The side plate of a track frame is only 4.76 mm thick, and the outer end of a bogie's pivot pin rests in it. Please design the piece that backs up the plate round that hole.

Datum is the plate's outer face. The pin is 29.95 mm in diameter, passes a 30.3 mm hole and ends 4.2 mm outside the face, with a 1 mm chamfer. Shims 24 mm across lie on its end. They are 2 mm thick as drawn, and are chosen from 0 to 4 mm at assembly to take up what the welded frame strays. A 50 mm washer is bolted down on them, with its inner face at 6.2 mm. That bolt must clamp only the pin, never the frame.

The pin's end carries up to 10 kN when the machine rocks over a crest. Quantity: 300 a year, in mud.

On the plate alone, 10 kN would bear on 30 × 4.76 mm, or 70 MPa. A ring in line with the hole adds about 2.4 mm of contact between the chamfers, and the pressure falls to some 47 MPa. Where the frame strays 2 mm outward, 0.4 mm of that contact is left and the pressure is 65 MPa, which S355 still bears with ease. It also stiffens the thin plate round the hole.

I turn it from S355 bar, which welds to the plate without trouble. The bore is 30.3 mm, the same as the hole, so that both can be lined up on a mandrel. The outside is 44 mm, a wall of nearly 7 mm, and stays under the 50 mm washer.

The length follows from the washer: 6 mm leaves it 0.2 mm clear, so the bolt pulls on pin and shims only. A welded frame can stray by more than that, so the shims must be chosen on each machine to keep this gap. All edges have 0.8 mm chamfers.

CAD program (build123d, mm):

```python
"""Pivot collar."""

from build123d import *

PIN_PLAY = 0.3
PIVOT_D = 30
BOSS_D = 44
COLLAR_L = 6


def half_section(*corners):
    """The half section of a turned piece about Z. Corners are (diameter, z) or (diameter, z, chamfer)."""
    spots = [Vector(c[0] / 2, 0, c[1]) for c in corners]
    points = []
    for k, (corner, spot) in enumerate(zip(corners, spots)):
        neighbours = (spots[k - 1], spots[(k + 1) % len(spots)])
        points += [spot + (n - spot).normalized() * corner[2] for n in neighbours] if len(corner) > 2 else [spot]
    return Face(Wire.make_polygon(points))


def ring_section(outer, bore, z0, z1, edge=0.5):
    return half_section((bore, z0, edge), (outer, z0, edge), (outer, z1, edge), (bore, z1, edge))


outer = BOSS_D
bore = PIVOT_D
length = COLLAR_L

with BuildPart() as part:
    revolve(ring_section(outer, bore + PIN_PLAY, 0, length, 0.8), Axis.Z)

result = part.part
```
